- Takes a belt's drive into a slim shaft at a robot's wrist.
- Datum: the belt's mid-plane, outward positive. Belt HTD 5M, 9 mm wide, 20 teeth.
- The shaft is 8 mm, ends at +14 mm, and has a flat 0.5 mm deep over at least its last 7 mm.
- The shaft's bearing sits in a fixed nose, 22 mm across, that comes from the inner side and ends at +3 mm. A shim on the shaft, 11 mm across, reaches +4 mm; the pulley must bear on it.
- Fixed walls: at −7.5 mm on the inner side, at +16 mm on the outer.
- A loose ring, 1 mm thick and 26.16 mm in bore, can guard one side of the belt.
- Peak torque 1.0 N m, up to 6,000 rpm.
- 400 a year.

The bearing nose reaches past the belt's mid-plane, so the pulley has to go over it. That also suits the shaft: the belt pulls almost in the bearing's plane and hardly bends it.

The inner side is therefore a cup, 23 mm in bore, which clears the nose by 0.5 mm all round. Its floor is at +4 mm and bears on the shim. The groove bottoms are at 13.25 mm radius, which leaves 1.75 mm of wall. The belt pull is only 1.0 / 0.0159 = 63 N.

The hub lies outward, 24 mm across, and ends flush with the shaft. An M4 set screw, 8 mm long, bears on the flat. The solid flange is on the hub side, so the grooves can be milled from the cup's end; the loose ring is then staked there, and its lip clears the inner wall by 0.6 mm. It is turned from 6061 and anodised.

The model, in FreeCAD:

```python
"""Cup pulley: z = 0 is the hub's outer end and z runs inward, so the belt's mid-plane lies at z = 14.

The lip is drawn as staked; until the loose ring is on, the rim is turned plain, 26 mm across.
"""

import math
import FreeCAD as App
import Part
from FreeCAD import Vector

LEAD_IN = 0.5


def chamfered(profile):
    """The corners of a lathe profile of (r, z) or (r, z, chamfer)."""
    out = []
    for before, corner, after in zip([profile[-1], *profile], profile, [*profile[1:], profile[0]]):
        for other in (before, after) if corner[2:] else ():
            share = corner[2] / math.dist(corner[:2], other[:2])
            out.append(tuple(a + (b - a) * share for a, b in zip(corner[:2], other[:2])))
        if not corner[2:]:
            out.append(corner)
    return out


def half_section(profile):
    points = [Vector(r, 0, z) for r, z in chamfered(profile)]
    return Part.Face(Part.makePolygon(points + points[:1]))


BELT_PITCH = 5
PITCH_LINE = 0.57
GROOVE_WIDTH, GROOVE_DEPTH = 3.2, 2.1
PULLEY_HUB, PULLEY_FLANGE, PULLEY_FACE = 7, 1.5, 11
PULLEY_TEETH_AT = PULLEY_HUB + PULLEY_FLANGE
PULLEY_LENGTH = PULLEY_TEETH_AT + PULLEY_FACE
RIM_SEAT, RIM_THICK, RIM_HEAD = 26, 1, (0.5, 0.4)  # for the loose ring: its seat's diameter, its thickness, and the width and height of the lip staked over it
CUP_D, CUP_FLOOR = 23, 10
teeth, bore, hub = 20, 8, 24
staked = True

tip = round(teeth * BELT_PITCH / math.tau - PITCH_LINE, 2)
r, seat_r, lip = bore / 2, RIM_SEAT / 2, PULLEY_LENGTH + RIM_THICK
end = lip + RIM_HEAD[1]
head = [(seat_r, lip), (seat_r + RIM_HEAD[0], lip), (seat_r + RIM_HEAD[0], end)] if staked else [(seat_r, end)]
inside = [(CUP_D / 2, end), (CUP_D / 2, CUP_FLOOR), (r, CUP_FLOOR, 0.3)]
pulley_profile = [
    (r, 0, LEAD_IN), (hub / 2, 0, LEAD_IN), (hub / 2, PULLEY_HUB),
    (tip + 2.5, PULLEY_HUB), (tip + 2.5, PULLEY_TEETH_AT), (tip, PULLEY_TEETH_AT),
    (tip, PULLEY_LENGTH, 0.3), (seat_r, PULLEY_LENGTH), *head, *inside,
]
body = half_section(pulley_profile).revolve(Vector(0, 0, 0), Vector(0, 0, 1), 360)

# Belt grooves, round at the bottom and open outwards
half = GROOVE_WIDTH / 2
bottom = tip - GROOVE_DEPTH
a = Vector(bottom + half, half, PULLEY_TEETH_AT)
b = Vector(bottom, 0, PULLEY_TEETH_AT)
c = Vector(bottom + half, -half, PULLEY_TEETH_AT)
d = Vector(tip + 1, -half, PULLEY_TEETH_AT)
e = Vector(tip + 1, half, PULLEY_TEETH_AT)
outline = Part.Wire([
    Part.Arc(a, b, c).toShape(),
    Part.makeLine(c, d),
    Part.makeLine(d, e),
    Part.makeLine(e, a),
])
groove = Part.Face(outline).extrude(Vector(0, 0, PULLEY_FACE))
grooves = [groove.rotated(Vector(0, 0, 0), Vector(0, 0, 1), k * 360 / teeth) for k in range(teeth)]

# Tapped hole through one side of the hub
tap = Part.makeCylinder(4 / 2, (hub - bore) / 2 + 1, Vector(hub / 2, 0, PULLEY_HUB / 2), Vector(-1, 0, 0))

result = body.cut(grooves).removeSplitter().cut(tap).removeSplitter()
Part.show(result)
```
